Under each seat of a ride lies a soft round bumper that lands on the boarding platform. One end is fixed to a rib of the seat frame. This part holds the other end from the seat's tube.

Seen along the bumper, with its centre as origin:
- the tube is 44.45 mm square; its underside is 63.5 mm above the origin and its middle 10 mm ahead;
- the bumper is 100 mm in diameter, with an M10 thread in its end;
- only the bumper may touch the platform;
- a landing of 500 kg at 2 g on two bumpers puts 2.5 kN on this end, in any direction across the bumper;
- the tube is steel and is painted after assembly.

The shop needs 50 a year.

The job is to carry 2.5 kN across 63.5 mm, from a screw to a tube. A flat plate will do: 9.53 mm S355, laser-cut, welded to the tube and painted with the frame.

Where it meets the tube it is 40.4 mm wide, 2 mm less than the tube on each side, which leaves room for the weld. A push fore or aft is the worst case: 2.5 kN × 63.5 mm on a section of 40.4 × 9.53 mm gives 61 MPa, far below yield.

Round the 11 mm hole the plate reaches 30 mm to the rear, front and bottom. The bumper's radius is 50 mm, so it stands 20 mm beyond the plate and lands first. The free corners are rounded at 20 to 40 mm.

The part in FreeCAD (millimetres):

```python
"""Bumper lug, seen along the bumper: x runs forward, and y up from the tube's top face. The bumper's centre, the brief's origin, is at BUMPER_AT."""

import math
import FreeCAD as App
import Part
from FreeCAD import Vector

CLEARANCE = {3: 3.4, 4: 4.5, 5: 5.5, 6: 6.6, 8: 9, 10: 11, 12: 13.5, 16: 17.5, 20: 22}

RIB_PLATE = 9.53
SEAT_HOOP = 44.45
SEAT_HOOP_AT = (105, 345)
BUMPER_AT = (335, -108)
BUMPER_EYE = 30


def outline(corners):
    """The lines and arcs round a list of corners, each as (start, end, a point between or None)."""
    turns = []
    for k, corner in enumerate(corners):
        here, size = Vector(corner[0], corner[1], 0), corner[2] if len(corner) > 2 else 0
        back, ahead = ((Vector(*corners[i % len(corners)][:2]) - here).normalize() for i in (k - 1, k + 1))
        half = back.getAngle(ahead) / 2
        leg = size / math.tan(half)
        between = here + (back + ahead).normalize() * (size / math.sin(half) - size) if size > 0 else None
        turns.append((here + back * leg, here + ahead * leg, between))
    sides = [(a[1], b[0], None) for a, b in zip(turns, turns[1:] + turns[:1])]
    return [s for pair in zip(turns, sides) for s in pair if (s[0] - s[1]).Length > 1e-6]


def sketch(segments):
    return Part.Face(Part.Wire([Part.makeLine(a, b) if between is None else Part.Arc(a, between, b).toShape() for a, b, between in segments]))


def polygon(corners):
    return sketch(outline(corners))


(x, z), (rear, front) = BUMPER_AT, (SEAT_HOOP_AT[1] + way * (SEAT_HOOP / 2 - 2) for way in (-1, 1))
lug = polygon([(front, -SEAT_HOOP), (rear, -SEAT_HOOP), (x - BUMPER_EYE, z, 40), (x - BUMPER_EYE, z - BUMPER_EYE, 20), (front, z - BUMPER_EYE, 24)]).extrude(Vector(0, 0, RIB_PLATE))
lug = lug.cut(Part.makeCylinder(CLEARANCE[10] / 2, RIB_PLATE + 2, Vector(x, z, -1)))

result = lug
Part.show(result)
```
